- Finger grip on a small aluminium handwheel, cranked up to 80 turns at a time.
- The wheel is 50.8 mm across and 11 mm thick; the grip stands square on its front face, 20.5 mm from the axis.
- Fingers push sideways with up to 20 N. An accidental knock of 50 N at the outer end must not bend it.
- Held between thumb and one or two fingers, which slide round it as the wheel turns.
- Indoor air; 40 a year. In front of the wheel, 65 mm is free.

Two fingers need about 30 mm to hold, so the grip is 30.5 long and 6 mm thick. It narrows to 3.4 in the middle, where the fingers settle, and ends in a round knob that they can slide over.

An M4 stud, 7 mm long, screws it into the wheel. The weakest section is the 3.0 mm thread relief below the shoulder. If the shoulder gives no help, a 50 N knock at the end bends it with 50 x 30.5 = 1,525 N·mm, or about 565 MPa. Annealed 303 or 304 would yield at less than half of that, so I use 17-4PH.

The whole profile is turned from bar in one chucking, stud first; the parting blade rounds the knob.

The part in FreeCAD (millimetres):

```python
"""Handle."""

import math

import FreeCAD as App
import Part
from FreeCAD import Vector

PITCH = {3: 0.5, 4: 0.7, 5: 0.8, 6: 1, 12: 1}
STUD_L = 7
HANDLE_D = 6
WAIST_D = 3.4
HANDLE_L = 30.5
HANDLE_FOOT = 2


def stud(d, length):
    """A threaded end below z = 0, with its lead-in and relief."""
    p = PITCH[d]
    return [(d / 2 - p, -length), (d / 2, p - length), (d / 2, -2 * p), (d / 2 - 0.7 * p, -2 * p), (d / 2 - 0.7 * p, 0)]


r, knob = HANDLE_D / 2, HANDLE_L - HANDLE_D / 2
points = [(0, HANDLE_L), (0, -STUD_L), *stud(4, STUD_L), (r, 0), (r, HANDLE_FOOT)]
outline = Part.makePolygon([Vector(x, 0, z) for x, z in points])
waist = Part.Arc(
    Vector(r, 0, HANDLE_FOOT),
    Vector(WAIST_D / 2, 0, (HANDLE_FOOT + knob) / 2),
    Vector(r, 0, knob),
).toShape()
end = Part.Arc(
    Vector(r, 0, knob),
    Vector(r * math.sqrt(0.5), 0, knob + r * math.sqrt(0.5)),
    Vector(0, 0, HANDLE_L),
).toShape()
profile = Part.Face(Part.Wire(outline.Edges + [waist, end]))

result = profile.revolve(Vector(0, 0, 0), Vector(0, 0, 1), 360)
Part.show(result)
```
